Where a 25 mm propeller shaft leaves its oil-filled pod, one part must hold the shaft seal and keep two bearings from moving aft. Take the pod's rear face as datum. The face is 98.5 mm across, with a 52 mm bore and four M5 threads on a 72 mm circle. The bearings' outer rings end 48 mm inside the bore and want about 0.2 mm of end play. The seal's turning half is 39 mm across, and its face lies 22.8 mm inside; the fixed half presses into a 40 mm seat, 8 mm deep. The propeller's 72 mm hub turns 12 mm behind the datum. Running astern pulls up to 800 N. Oil inside stays within 0.3 bar of the sea outside. Quantity: 50 a year.

Bearing stop, seal seat and centring all lie on one axis, so a single turned piece in 6061-T6 does the three jobs.

A 51.94 mm spigot slides 47.8 mm into the bore and stops 0.2 mm short of the bearings. Inside, 43 mm gives the turning half of the seal 2 mm all round. A short taper leads the fixed half into its 40 mm seat, and a 28 mm hole lets the shaft out.

An O-ring groove of 48 mm diameter, 6 mm from the flange, seals the spigot. It leaves 2 mm of depth for a 2.5 mm cord, a squeeze of 20 %.

The flange is 8 mm thick, which leaves 4 mm to the turning hub. There is no room for screw heads there, so the four M5 holes are countersunk.

The model, in CadQuery:

```python
"""Seal housing."""

import cadquery as cq

POD_TAIL_L = 273
BEARING_Z = 195  # the shoulder before the bearings; like the rear face at POD_TAIL_L, measured aft from the joint of the pod's tube and tail
BEARING_OD = 52
BEARING_W = 15
SEAL_FLANGE_R = 46
SEAL_FLANGE_T = 8
SEAL_SCREWS = 36
SEAL_ROOM = 43
SEAL_SEAT = (40, 8)
SEAL_GROOVE = (6, 3.4)
SEAL_GROOVE_R = 24
SEAL_HEAD_L, SEAL_SHIM = 23, (25, 35, 1)  # fitted length of the shaft seal, and the DIN 988 ring behind it
CIRCLIP_T = 1.2
CLEARANCE = {3: 3.4, 4: 4.5, 5: 5.5, 6: 6.6, 8: 9, 12: 13.5, 22: 24}


SEAL_SPIGOT = POD_TAIL_L - BEARING_Z - 2 * BEARING_W - 0.2  # leaves the bearings 0.2 of end play
SEAL_SHIM_Z = 2 * BEARING_W + CIRCLIP_T  # along the shaft: the circlip backs the seal's spring
SEAL_FACE_Z = BEARING_Z - POD_TAIL_L + SEAL_SHIM_Z + SEAL_SHIM[2] + SEAL_HEAD_L  # where the carbon runs on the seat
SEAL_OUTSIDE = [(BEARING_OD / 2 - 1.03, -SEAL_SPIGOT), (BEARING_OD / 2 - 0.03, 2 - SEAL_SPIGOT), (BEARING_OD / 2 - 0.03, 0), (SEAL_FLANGE_R + 2, 0), (SEAL_FLANGE_R - 1, SEAL_FLANGE_T)]
SEAL_INSIDE = [(SEAL_ROOM / 2 + 0.5, -SEAL_SPIGOT), (SEAL_ROOM / 2, 0.5 - SEAL_SPIGOT), (SEAL_ROOM / 2, SEAL_FACE_Z - 3), (SEAL_SEAT[0] / 2, SEAL_FACE_Z),
               (SEAL_SEAT[0] / 2, SEAL_FACE_Z + SEAL_SEAT[1]), (14, SEAL_FACE_Z + SEAL_SEAT[1]), (14, SEAL_FLANGE_T)]

groove = (
    cq.Workplane("XY")
    .workplane(offset=-sum(SEAL_GROOVE))
    .circle(BEARING_OD)
    .circle(SEAL_GROOVE_R)
    .extrude(SEAL_GROOVE[1])
)

housing = (
    cq.Workplane("XZ")
    .polyline([*SEAL_OUTSIDE, *SEAL_INSIDE[::-1]])
    .close()
    .revolve(360, (0, 0), (0, 1))
    .cut(groove)
    .faces(">Z")
    .workplane(origin=(0, 0, SEAL_FLANGE_T))
    .polarArray(SEAL_SCREWS, 45, 360, 4)
    .cskHole(CLEARANCE[5], round(2.24 * 5 + 0.5, 1), 90)
)

result = housing
```
